- The lid of a robot's draw-out bin has a hand slot. Under it this part forms a recess for the fingers, and carries the latch that the same hand lifts.
- Datum: the slot's centre on the lid's underside; x rearward, the way the bin is pulled.
- Slot: 66 along x, 230 across.
- Lid studs: M4, at x −45 and 63, 100 either side.
- Latch: an M12 plunger on a 40 × 70 plate that must sit 55 below the datum. It is put in from above with its lower nut on, 21 over the corners, and can be set 3 either way along x. Two M4 screws hold its plate, 25 either side.
- A steel keeper hangs from its underside.
- Load: the latch holds 60 N along x, at its pin, 78 below the datum.
- Litter and dust fall in; 100 yearly.

The latch fixes the depth and the hand fixes the length. A top hat of 2 mm S235, laser-cut and folded four times, gives both, and steel lets the keeper be welded on.

The floor lies 55 mm under the lid. The front wall lines up with the slot's front edge, but the rear wall stands 18 mm behind the slot's rear edge, so the fingers can hook under the lid and pull on it directly. The piece is 240 mm wide, a little more than the slot. Its ends stay open and need no more folds.

A 29 × 23 mm window in the floor passes the latch's lower nut and gives it its 3 mm of setting each way. Beside it, two holes take press nuts for the latch plate. The 20 mm flanges have 4.5 mm holes for the lid's studs.

The latch's pin is held 23 mm below the floor. If one wall took its pull alone, it would see 60 × 78 / (240 × 2² / 6) = 29 MPa.

The model, in FreeCAD:

```python
"""Grip pocket. The origin lies on the floor's upper face, 55 below the datum; GRIP_X, GRIP_Z and DECK_Z are places in the robot."""

import math
import FreeCAD as App
import Part
from FreeCAD import Vector

SIDES = (-1, 1)  # left, right
SHEET_T = 2
PLATE_T = 3
CLINCH_HOLE = {4: 5.4, 5: 6.4, 6: 8.7}
CLEAR = {3: 3.4, 4: 4.5, 5: 5.5, 6: 6.6, 8: 9}  # clearance holes
DECK_Z = 365
UNDER_DECK = DECK_Z - PLATE_T
GRIP_X, GRIP_L, GRIP_W, GRIP_Z, GRIP_FLANGE = 278, 66, 230, 307, 20  # the slot in the lid, and the pocket under it
GRIP_WALLS = (-GRIP_L / 2, GRIP_L / 2 + 18)  # the fingers hook under the slot's rear edge
GRIP_STUDS = [(GRIP_X + wall + i * 12, s * 100) for i, wall in zip(SIDES, GRIP_WALLS) for s in SIDES]
LATCH_SET = 3
LATCH_WINDOW = 23
LATCH_SCREWS = [(0, s * 25) for s in SIDES]


def rounded(points, radii):
    """A polygon's face, with a radius for each corner; 0 keeps it sharp."""
    bends = []
    for k, (p, r) in enumerate(zip(points, radii)):
        if r == 0:
            bends.append((p, p, p))
            continue
        a = (points[k - 1] - p).normalize()
        b = (points[(k + 1) % len(points)] - p).normalize()
        half = a.getAngle(b) / 2
        middle = p + (a + b).normalize() * (r / math.sin(half) - r)
        bends.append((p + a * (r / math.tan(half)), middle, p + b * (r / math.tan(half))))
    edges = []
    for k, (start, middle, end) in enumerate(bends):
        edges.append(Part.LineSegment(bends[k - 1][2], start).toShape())
        if radii[k] > 0:
            edges.append(Part.Arc(start, middle, end).toShape())
    return Part.Face(Part.Wire(edges))


def folded(points, t):
    """Section of a folded sheet: the points run along one face, and the metal lies to their left."""
    points = [Vector(x, 0, z) for x, z in points]
    ways = [(b - a).normalize() for a, b in zip(points, points[1:])]
    lefts = [Vector(-w.z, 0, w.x) for w in ways]
    mitres = [lefts[0], *((a + b) * (1 / (1 + a.dot(b))) for a, b in zip(lefts, lefts[1:])), lefts[-1]]
    others = [p + m * t for p, m in zip(points, mitres)]
    # t inside each bend, 2 * t outside
    radii = [2 * t if left.dot(way) > 0 else t for left, way in zip(lefts, ways[1:])]
    other_radii = [3 * t - r for r in radii]
    return rounded([*points, *others[::-1]], [0, *radii, 0, 0, *other_radii[::-1], 0])


(front, rear), deep = GRIP_WALLS, UNDER_DECK - GRIP_Z
width = GRIP_W + 10
section = folded([(rear + GRIP_FLANGE, deep), (rear, deep), (rear, 0), (front, 0), (front, deep), (front - GRIP_FLANGE, deep)], SHEET_T)
section.translate(Vector(0, -width / 2, 0))
pocket = section.extrude(Vector(0, width, 0))

r = LATCH_WINDOW / 2
window = Part.Wire([
    Part.LineSegment(Vector(-LATCH_SET, -r, 0), Vector(LATCH_SET, -r, 0)).toShape(),
    Part.Arc(Vector(LATCH_SET, -r, 0), Vector(LATCH_SET + r, 0, 0), Vector(LATCH_SET, r, 0)).toShape(),
    Part.LineSegment(Vector(LATCH_SET, r, 0), Vector(-LATCH_SET, r, 0)).toShape(),
    Part.Arc(Vector(-LATCH_SET, r, 0), Vector(-LATCH_SET - r, 0, 0), Vector(-LATCH_SET, -r, 0)).toShape(),
])
holes = [Part.Face(window).extrude(Vector(0, 0, -SHEET_T))]
for x, y in LATCH_SCREWS:
    holes.append(Part.makeCylinder(CLINCH_HOLE[4] / 2, SHEET_T, Vector(x, y, -SHEET_T)))
for x, y in GRIP_STUDS:
    holes.append(Part.makeCylinder(CLEAR[4] / 2, SHEET_T, Vector(x - GRIP_X, y, deep - SHEET_T)))
pocket = pocket.cut(holes)

result = pocket
Part.show(result)
```
